This is the floor of a welded 17 L petrol tank, and also its mounting to the deck of a vibrating machine. From the tank's centre, the 2 mm walls stand on it at 90 mm fore and aft and 260 mm to each side; M8 nuts under the deck lie at 40 mm fore and aft and 274 mm to each side. An outlet fitting with a 24 mm spigot joins it from below, 25 mm aft and 190 mm to the right. A shield limits it to 97 mm forward and 288 mm sideways. The full tank weighs about 20 kg and may be shaken at 3 g. The yearly need is 150.

The floor must be petrol-tight and carry 600 N to four screws. I make it a flat laser-cut plate of 3 mm S235, thicker than the walls because it also forms the feet.

It measures 192 x 572 mm. The 6 mm ledge fore and aft takes the outside fillet weld. At each end 26 mm project beyond the wall for the screws, so they stay outside the petrol space and need no seals. Each screw carries 150 N at 14 mm from the wall: 2,100 N·mm on about 30 mm of plate width, or 47 MPa. The four holes are 9 mm, which allows for welding distortion. A 24.3 mm hole centres the outlet's spigot before it is welded. Corners have an 8 mm radius.

CAD program (build123d, mm):

```python
"""Tank base."""

from build123d import *

CLEAR = {3: 3.4, 4: 4.5, 5: 5.5, 6: 6.6, 8: 9, 10: 11, 12: 13.5, 16: 17.5, 20: 22}
TANK = (180, 520, 195)
TANK_BASE_T = 3
TANK_BOLTS = [(u, v) for u in (-40, 40) for v in (-274, 274)]
FUEL_OUTLET_AT = (-25, -190)
TANK_SPIGOTS = (24, 40, 32)


def outline(corners, plane=Plane.XY):
    """A face through corners (u, v) or (u, v, radius)."""
    with BuildSketch(plane) as sketch:
        Polygon(*[corner[:2] for corner in corners], align=None)
        for u, v, *radius in corners:
            if any(radius):
                fillet(sketch.vertices().sort_by_distance((u, v, 0))[0], radius[0])
    return sketch.sketch


def rectangle(us, vs, radius=0):
    return [(us[0], vs[0], radius), (us[1], vs[0], radius), (us[1], vs[1], radius), (us[0], vs[1], radius)]


def about(size, middle=0):
    return middle - size / 2, middle + size / 2


def plate(corners, thickness, plane=Plane.XY, mode=Mode.ADD):
    extrude(outline(corners, plane), thickness, dir=plane.z_dir, mode=mode)


def block(xs, ys, zs, radius=0, mode=Mode.ADD):
    plate(rectangle(xs, ys, radius), zs[1] - zs[0], Plane.XY.offset(zs[0]), mode)


def bosses(d, centres, span, plane=Plane.XY, mode=Mode.ADD):
    with BuildSketch(plane.offset(span[0])) as sketch:
        with Locations(*centres):
            Circle(d / 2)
    extrude(sketch.sketch, span[1] - span[0], dir=plane.z_dir, mode=mode)


def holes(d, centres, span, plane=Plane.XY):
    bosses(d, centres, span, plane, Mode.SUBTRACT)


def bore(d, span, plane=Plane.XY, at=(0, 0)):
    holes(d, [at], span, plane)


outlet_at = FUEL_OUTLET_AT

with BuildPart() as base:
    block(about(TANK[0] + 12), about(TANK[1] + 52), (0, TANK_BASE_T), 8)
    holes(CLEAR[8], TANK_BOLTS, (0, TANK_BASE_T))
    bore(TANK_SPIGOTS[0] + 0.3, (0, TANK_BASE_T), at=outlet_at)

result = base.part
```
